- Lets the top of a freezer door turn on a fixed steel pin, without grease, through 120°.
- The pin is 11.8 mm in diameter, comes from above and ends 21 mm below the door's top face.
- The door's top edge is 0.8 mm sheet with an 18.4 mm hole on the pivot axis. Behind it a steel plate has M5 threads 32 and 52 mm from the axis, along the edge.
- The fixed hinge bracket is 10 mm above the door's top face.
- Side load up to 200 N. The door's weight is carried at the bottom, not here.
- Warm, greasy kitchen air outside, a cold door below.
- Two per cabinet: 6,000 a year.

Running dry on stainless or steel calls for a slippery plastic, so this is acetal. At 6,000 a year it is injection moulded, with the mould parted under the flange.

The socket is 18 mm across and 20 mm deep, which fits the hole in the door edge. Its bore is 12.0 mm at the foot and opens to 12.5 mm at the top. That draft lets the core pull upwards, and the narrow foot keeps the pin's play to 0.2 mm. Over the whole bore the pressure would be 200 / (12 x 23) = 0.7 MPa; the taper moves it towards the foot, but there is plenty in hand.

A 3 mm flange runs along the door edge with two 5.5 mm holes for the M5 screws, so the bush can't turn with the pin. A collar, 30 mm across, stands 8 mm high round the pin and clears the bracket by 2 mm.

The part in FreeCAD (millimetres):

```python
"""Hinge bush."""

import math

import FreeCAD as App
import Part
from FreeCAD import Vector

PIN_D = 12
SOCKET_D = 18
COLLAR_D = 30
FLANGE_T = 3
BUSH_L = 20
FLANGE_SCREWS = (32, 52)


def hinge_flange():
    end_y = -FLANGE_SCREWS[1]
    sides = Part.makePolygon(
        [Vector(10, end_y, 0), Vector(10, 0, 0), Vector(-10, 0, 0), Vector(-10, end_y, 0)]
    )
    end = Part.Arc(
        Vector(-10, end_y, 0), Vector(0, end_y - 10, 0), Vector(10, end_y, 0)
    ).toShape()
    plate = Part.Face(Part.Wire([sides, end])).extrude(Vector(0, 0, FLANGE_T))
    flange = plate.fuse(Part.makeCylinder(COLLAR_D / 2, FLANGE_T))
    for y in FLANGE_SCREWS:
        flange = flange.cut(Part.makeCylinder(2.75, FLANGE_T, Vector(0, -y, 0)))
    return flange


def tapered(radius, height, taper, base=Vector(0, 0, 0), direction=Vector(0, 0, 1)):
    end_radius = radius - height * math.tan(math.radians(taper))
    return Part.makeCone(radius, end_radius, height, base, direction)


collar = tapered(COLLAR_D / 2, 8, 1).cut(tapered(COLLAR_D / 2 - 2.5, 8, -1))
socket = tapered(SOCKET_D / 2, BUSH_L, 0.5, direction=Vector(0, 0, -1))
pin = tapered(PIN_D / 2, BUSH_L + FLANGE_T, -0.6, Vector(0, 0, -BUSH_L))

result = hinge_flange().fuse(collar).fuse(socket).cut(pin).removeSplitter()
Part.show(result)
```
